- Ties the lower edges of a cassette's two side plates and keeps them parallel; two per cassette, 12,000 a year.
- The plates' inner faces are 204 mm apart. Each has a facing pocket 1 mm deep and 4.3 mm high, with a 14 mm straight length and round ends beyond it.
- Pocket centres are 4 mm above the plates' bottom edge, which stands on a flat platform.
- An M2 clearance hole passes through each pocket's centre; the screw reaches 6.2 mm beyond the pocket floor.
- The lowest frame slot begins 9.8 mm above the bottom edge.
- Lifting at three times full weight puts less than 20 N along the bar.
- It gets wet with deionised water and neutral detergent.

With under 20 N along it, this bar is sized by its joints. Flat 6063 stock, 14 × 4 mm, fits the pocket's straight length with square ends, so the ends need no shaping. The 0.3 mm of height play lets it drop in, and the pocket stops it turning, so one central screw at each end is enough.

It is sawn and then milled to 206 mm: 204 between the faces plus 1 mm in each pocket. That length holds the plates apart, so it can't be left as sawn.

Each end is tapped M2, 7 mm deep in an 8.5 mm core hole, so the screw's 6.2 mm never bottoms. A 2 mm thread in 4 mm stock leaves 1 mm of metal above and below. In place, the bar stands 2 mm clear of the platform and 3.8 mm below the first slot. Anodising protects it in the wash.

CAD program (OpenSCAD, mm):

```openscad
// Bottom bar, centred on the origin: z = 0 lies 4 mm above the plates' bottom edge.

$fn = 96;

WIDTH = 222;
PLATE_T = 9;
INSIDE = WIDTH - 2 * PLATE_T;
BAR_W = 14;
BAR_T = 4;
BAR_POCKET = 1; // depth
BAR_L = INSIDE + 2 * BAR_POCKET;
SCREW_D = 2;
SCREW_CORE = 1.6;
THREAD_DEPTH = 7;
CORE_DEPTH = 8.5;

eps = 0.01;

// Both ends of a piece that lies along y, looking outward.
module end_faces(length) {
    for (side = [-1, 1])
        translate([0, side * length / 2, 0])
            rotate([-side * 90, 0, 0])
                children();
}

// Goes down from z = 0.
module hole(d, depth) {
    translate([0, 0, -depth])
        cylinder(d = d, h = depth + eps);
}

difference() {
    cube([BAR_W, BAR_L, BAR_T], center = true);
    end_faces(BAR_L) {
        hole(SCREW_CORE, CORE_DEPTH);
        hole(SCREW_D, THREAD_DEPTH);
    }
}
```
